A sprung roller on a lever centres the turntable of our mask aligner after each half turn. I need the post on which that lever pivots.

The post stands on a milled pad of the iron base. The floor is 12 mm thick there, is reached from above, and nothing may stick out below it. The lever has an oiled bronze bush, 8 mm bore and 10 mm long, whose underside must run 72 mm above the pad. It swings 2.4° and must lift off with the post in place.

The roller pushes the lever with 20 N at 60 mm from the pivot. A spring pulls the same way with 30 N, 40 mm out on the other side. The post therefore takes about 50 N sideways, 75.5 mm above the pad.

The table's underside is 97 mm above the pad, and a motor bracket stands 25 mm from the post's axis. Indoor use, 40 a year.

All sizes start from the bush: it needs a smooth journal, a shoulder at 72 mm and something to keep it down. One turned piece of stainless steel 303 gives all three.

- **Foot:** an M10 stud 11 mm long stays 1 mm inside the 12 mm floor. A runout groove lets the 18 mm body seat squarely on the pad.
- **Strength:** even if the 7.75 mm neck of the stud took all the bending, it would see 50 × 75.5 / 45.7 = 83 MPa. The seated shoulder takes most of it.
- **Pivot:** 7.97 mm in the 8 mm bush leaves 0.03 mm of play.
- **Clip groove:** it is 7 mm in diameter and starts 10.1 mm above the shoulder. A clip there leaves the 10 mm bush about 0.1 mm of end play, and comes off sideways to free the lever.
- **Spanner flats:** two flats, 15 mm across and 10 mm high, lie at the top of the body, where a spanner reaches them from above.

The post ends 85.1 mm above the pad, 11.9 mm below the table.

CAD program (OpenSCAD, mm):

```openscad
/* Index post. */

$fn = 96;

eps = 0.01;

PAD_Z = 32;  // machined pads on the floor of the base
GEAR_Z = 106;
GEAR_W = 8;
DETENT_BUSH = [12, 8, 10];
DETENT_CLIP = [7, 14, 0.9];
INDEX_POST_H = GEAR_Z + GEAR_W - DETENT_BUSH[2] - PAD_Z;

pivot = DETENT_BUSH[1];
length = DETENT_BUSH[2];
groove = DETENT_CLIP[0];
clip = DETENT_CLIP[2];
neck = INDEX_POST_H + length + 0.1;

// Revolves a closed profile of [diameter, z] about the z axis.
module turned(profile) {
    rotate_extrude()
        polygon([for (p = profile) [p[0] / 2, p[1]]]);
}

// Stands on an M10 stud, with two flats for the spanner.
module pillar(height) {
    d = 10;
    pitch = 1.5;
    chamfer = 1;
    relief = d - 1.5 * pitch;  // the groove in which the thread runs out

    difference() {
        turned([
            [0, -11],
            [d - 2 * chamfer, -11],
            [d, -11 + chamfer],
            [d, -2.5],
            [relief, -2.5],
            [relief, 0],
            [18, 0],
            [18, height],
            [0, height]
        ]);
        for (a = [0, 180])
            rotate(a)
                translate([7.5, -10, height - 10])
                    cube([2.5, 20, 10 + eps]);
    }
}

// Carries the detent bush, with a groove for its clip.
module pivot_pin() {
    d = pivot - 0.03;
    top = neck + 3;
    chamfer = 0.5;

    turned([
        [0, INDEX_POST_H - 1],
        [d, INDEX_POST_H - 1],
        [d, neck],
        [groove, neck],
        [groove, neck + clip + 0.05],
        [d, neck + clip + 0.05],
        [d, top - chamfer],
        [d - 2 * chamfer, top],
        [0, top]
    ]);
}

union() {
    pillar(INDEX_POST_H);
    pivot_pin();
}
```
